This is the left part of the front guard of an outdoor instrument. It covers a channel in the yellow housing, and a signal light must shine out through it. Positions are given from the instrument's middle plane and the ground. The channel is 16.5 mm deep, leans back 4 degrees, and ends at a side wall 57.3 mm out; a ledge at about 107 mm bounds it below. The panel's top must run flush with a cap behind it, which rises at 20 degrees from about 282 mm at the front. On the inner side stands a centre frame, 24.5 mm out. The frame's flat tongue, 2 mm thick, lies on the channel's floor out to 28.5 mm, between heights 135 and 225, and must be held down. Two threaded M3 bosses stand 5 mm above the floor, 43.5 mm out, at 133.5 and 223.5. The light's window spans 33.5 to 48.5 mm out and heights 235 to 265. The panel sees knocks and weather but no working load. 4,000 a year.

A solid bar of this depth would sink and warp in the mould, so the panel is a PC-ABS shell, open at the back. Its side walls are 2.5 mm and its front 3.5 mm; a shallow recess in the front leaves 2 mm there.

Two bosses reach back to the housing's threads. Each screw head lies in a well on 2.2 mm of plastic, just below the recess's face, so the screws clamp the panel and not its thin front. A notch 2 mm deep along the inner edge traps the frame's tongue, and the same two screws hold both pieces.

The light needs a tunnel, or it would leak into the hollow shell. It has 2 mm walls and opens from 15 by 35 mm at the back to about 17 by 44 mm at the curved face. Most of that growth is at the top, so light can leave upward. The upper boss ends at about 229 mm, just below the tunnel's wall at about 231.

The model, in build123d:

```python
"""Left panel."""

from functools import cache
from math import acos, cos, radians, sin, tan
from build123d import *

DRAFT = 1  # upright walls of mouldings lean by this
SHELL = 2.5  # side walls and top of the front guard
SEAM = 0.2  # between shells
LEDGE_R, LEDGE_Z, LEDGE_SLOPE = 89.5, 104.7, 13
CHANNEL_D = 16.5
FACE_Y, FACE_Z, FACE_LEAN = -77, 111, 4
GUARD_D = CHANNEL_D
PANEL_X = 24.9
GUARD_X = 57
PANEL_ARC = [(PANEL_X + 2.6, 0.4), (43.5, 5.6), (55.5, 12)]  # beside a flat strip along the seam
PANEL_WALL, RECESS, RECESS_X = 3.5, 1.5, 32
RECESS_LOW = (128, 125)
LIP_T = 3.2
TONGUE_X, TONGUE_T, TONGUE_Z = 28.5, 2, (135, 225)
GUIDE_X, GUIDE_Z = (-51, -32), (232.5, 279)
GUIDE_INNER_X, GUIDE_INNER_Z = (-48.5, -33.5), (234, 269)
PANEL_SCREW_X, SCREW_LOW, SCREW_RIGHT, SCREW_LEFT = 43.5, 133.5, 253.5, 223.5
PANEL_SEAT_D, PANEL_BOSS_D = 9.3, 11.5
PANEL_SCREWS = [(PANEL_SCREW_X, SCREW_LOW), (PANEL_SCREW_X, SCREW_RIGHT), (-PANEL_SCREW_X, SCREW_LOW), (-PANEL_SCREW_X, SCREW_LEFT)]
TOP_LINE = (-65, 282, 20, 10)
LEVEL_Y = 80


def slope(angle):
    return tan(radians(angle))


def outline(points):
    """A face through (u, v) corners; (u, v, r) is rounded, and (u, v, "arc") lies on an arc between its neighbours."""
    spots, edges, ends = [Vector(*p[:2]) for p in points], [], []
    for k, (point, here) in enumerate(zip(points, spots)):
        if len(point) == 3 and point[2] != "arc":
            back, on = (spots[k - 1] - here).normalized(), (spots[(k + 1) % len(spots)] - here).normalized()
            half = acos(back.dot(on)) / 2
            ends.append([here + back * (point[2] / tan(half)), here + (back + on).normalized() * (point[2] / sin(half) - point[2]), here + on * (point[2] / tan(half))])
        else:
            ends.append([here])
    for k, point in enumerate(points):
        after = (k + 1) % len(points)
        if len(ends[k]) == 3:
            edges.append(Edge.make_three_point_arc(*ends[k]))
        if point[-1] == "arc":
            edges.append(Edge.make_three_point_arc(ends[k - 1][-1], spots[k], ends[after][0]))
        elif points[after][-1] != "arc":
            edges.append(Edge.make_line(ends[k][-1], ends[after][0]))
    face = Face(Wire(edges))
    return face if face.normal_at().Z > 0 else -face


def rect(u0, u1, v0, v1, r=0):
    return [(u, v, r) if r else (u, v) for u, v in ((u0, v0), (u1, v0), (u1, v1), (u0, v1))]


def grown(points, by):
    """A counter-clockwise polygon with every side moved outward, and its rounded corners following."""
    moved = []
    for k, point in enumerate(points):
        here = Vector(*point[:2])
        a, b = (here - Vector(*points[k - 1][:2])).normalized(), (Vector(*points[(k + 1) % len(points)][:2]) - here).normalized()
        corner = here + Vector(a.Y + b.Y, -a.X - b.X) * (by / (1 + a.dot(b)))
        moved.append((corner.X, corner.Y, *(max(r + by, 0.5) for r in point[2:])))
    return moved


def turned(profile):
    """The solid that an (r, z) outline sweeps about z."""
    return Solid.revolve(Plane.XZ * outline(profile), 360, Axis.Z)


def prism(points, start, end, draft=0, plane=Plane.XY):
    """An outline that stands at start along the plane's normal and narrows by the draft on its way to end."""
    face = Pos(0, 0, start) * outline(points)
    face = face if end > start else -face
    return plane * (Solid.extrude_taper(face, (0, 0, end - start), draft) if draft else Solid.extrude(face, (0, 0, end - start)))


def peg(at, d, start, end, draft=0, plane=Plane.XY):
    """A round boss or hole, d across at start, that narrows by the draft on its way to end."""
    base = Plane(plane.from_local_coords((*at[:2], start)), plane.x_dir, plane.z_dir * (1 if end > start else -1))
    high = abs(end - start)
    return Solid.make_cone(d / 2, d / 2 - high * slope(draft), high, base) if draft else Solid.make_cylinder(d / 2, high, base)


def across(points, reach=130):
    """A (y, z) outline drawn out along x."""
    return prism(points, -reach, reach, plane=Plane.YZ)


FORWARD = Plane.XZ  # u is x, v is z, and it looks to the front


def face_y(z, depth=0):
    return FACE_Y + (z - FACE_Z) * slope(FACE_LEAN) + depth


def leaning(section, z0=80, z1=330):
    """An (x, depth) section that runs up the leaning front."""
    return Solid.extrude(Pos(0, face_y(z0), z0) * outline(section), (0, face_y(z1) - face_y(z0), z1 - z0))


def reveal(front, back, front_d, back_d):
    """A window's tunnel between two (x, z) outlines at two depths behind the guard's face."""
    def wire(points, depth):
        lean = Plane((0, face_y(0, depth), 0), (1, 0, 0), (0, -1, slope(FACE_LEAN)))
        return (lean * outline([(p[0], p[1] / cos(radians(FACE_LEAN)), *p[2:]) for p in points])).outer_wire()
    return Solid.make_loft([wire(front, front_d), wire(back, back_d)], ruled=True)


def under(line, drop=0, facets=0):
    """All that lies below a line that rises toward the rear and levels off in an arc, or in so many facets."""
    y, z, angle, knee = line
    radius, knee_z = (LEVEL_Y - knee) / sin(radians(angle)), z + (knee - y) * slope(angle) - drop
    arc = [(LEVEL_Y - radius * sin(radians(a)), knee_z + radius * (cos(radians(a)) - cos(radians(angle)))) for a in (angle * k / (facets or 2) for k in range(facets or 2))]
    return across([(-130, 60), (130, 60), (130, arc[0][1]), *(arc if facets else [arc[0], (*arc[1], "arc")]), (knee, knee_z), (-130, knee_z - (knee + 130) * slope(angle))])


def under_ledge(lift=0):
    """All that lies below the shallow cone on which the front guard stands."""
    return turned([(0, 60), (125, 60), (125, LEDGE_Z + lift - (125 - LEDGE_R) * slope(LEDGE_SLOPE)), (30, LEDGE_Z + lift + (LEDGE_R - 30) * slope(LEDGE_SLOPE)), (0, LEDGE_Z + lift + (LEDGE_R - 30) * slope(LEDGE_SLOPE))])


def guard_blank(section, plan):
    """One of the guard's three pieces as a solid: a leaning bar under the cap's slope, with a lip at its foot."""
    with BuildPart() as blank:
        add(leaning(section))
        add(under(TOP_LINE), mode=Mode.INTERSECT)
        top = blank.faces().sort_by(Axis.Z)[-1]
        fillet([e for e in top.edges() if e.center().Y < face_y(e.center().Z, 13) and abs(e.tangent_at(0.5).X) > 0.5], 2)
        add(leaning(plan) & peg((0, 0), 2 * LEDGE_R, 90, 130) & under_ledge(LIP_T))
        fillet(blank.edges(Select.NEW).filter_by(lambda e: e.length > 25 and e.center().Z > LEDGE_Z + LIP_T and e.center().Y < face_y(e.center().Z, 10)), 2)
        add(under_ledge(SEAM), mode=Mode.SUBTRACT)
    return blank.part


def guide_reveal(wall=0, front=0, back=GUARD_D + 0.2):
    return reveal(grown(rect(*GUIDE_X, *GUIDE_Z, 1.5), wall), grown(rect(*GUIDE_INNER_X, *GUIDE_INNER_Z, 1.5), wall), front, back)


def panel_curve(depth):
    (x0, d0), (x1, d1), (x2, d2) = PANEL_ARC
    return [(PANEL_X, d0 + depth), (x0, d0 + depth), (x1, d1 + depth, "arc"), (x2, d2 + depth)]


@cache
def panel_room():
    inner, outer = PANEL_X + SHELL, GUARD_X - SHELL
    room = leaning([*panel_curve(PANEL_WALL), (PANEL_ARC[2][0], 30), (PANEL_X, 30)]) & leaning([(inner + 0.2, 0), (outer - 0.4, 0), (outer + 0.1, 25), (inner - 0.3, 25)])
    return room & under(TOP_LINE, SHELL)


def panel_blank(recess_top):
    """The right panel, hollow, with its recess and the notch that holds the frame's tongue."""
    inner = PANEL_X - (GUARD_D - PANEL_ARC[0][1]) * slope(DRAFT)
    with BuildPart() as panel:
        add(guard_blank([*panel_curve(0), (GUARD_X - 0.1, 13.5), (GUARD_X, GUARD_D), (inner, GUARD_D)], [(inner + 40 * slope(DRAFT), GUARD_D - 40), (GUARD_X - 0.5 - 40 * slope(DRAFT), GUARD_D - 40), (GUARD_X - 0.5, GUARD_D), (inner, GUARD_D)]))
        recess = [(RECESS_X, RECESS_LOW[0], 2), (GUARD_X + 3, RECESS_LOW[1]), (GUARD_X + 3, recess_top[1]), (RECESS_X, recess_top[0], 2)]
        add(reveal(grown(recess, 1.2), grown(recess, -1.2), -2, 18).cut(leaning([*panel_curve(RECESS), (GUARD_X + 6, PANEL_ARC[2][1] + RECESS), (GUARD_X + 6, 30), (PANEL_X, 30)])), mode=Mode.SUBTRACT)
        add(panel_room(), mode=Mode.SUBTRACT)
        add(leaning(rect(PANEL_X - 2, TONGUE_X + 0.5, GUARD_D - TONGUE_T, GUARD_D + 1), TONGUE_Z[0] - SEAM, TONGUE_Z[1] + SEAM), mode=Mode.SUBTRACT)
    return panel.part


def panel_seats(side):
    """Bosses, counterbores and holes for a panel's two screws."""
    spots = [(x, z) for x, z in PANEL_SCREWS if x * side > 0]
    skin = leaning([*panel_curve(RECESS + 1), (PANEL_ARC[2][0], 30), (PANEL_X, 30)])
    bosses = [peg(at, 11.4, -face_y(at[1], 2), -face_y(at[1], PANEL_BOSS_D), DRAFT, FORWARD) & (skin if side > 0 else skin.mirror(Plane.YZ)) for at in spots]
    holes = [peg(at, 7.8, -face_y(at[1], 2), -face_y(at[1], PANEL_SEAT_D), 2, FORWARD).fuse(peg(at, 3.4, -face_y(at[1], 3), -face_y(at[1], PANEL_BOSS_D + 1), plane=FORWARD)) for at in spots]
    return bosses, holes


@cache
def make_left_panel():
    bosses, holes = panel_seats(-1)
    skin = leaning([*panel_curve(RECESS + 1), (PANEL_ARC[2][0], GUARD_D), (PANEL_X, GUARD_D)]) & under(TOP_LINE, 1)
    with BuildPart() as panel:
        add(panel_blank((GUIDE_Z[1] - 1.5, GUIDE_Z[1] + 1)).mirror(Plane.YZ))
        add(bosses)
        add(guide_reveal(2) & skin.mirror(Plane.YZ))
        add([*holes, guide_reveal()], mode=Mode.SUBTRACT)
    return panel.part


result = make_left_panel()
```
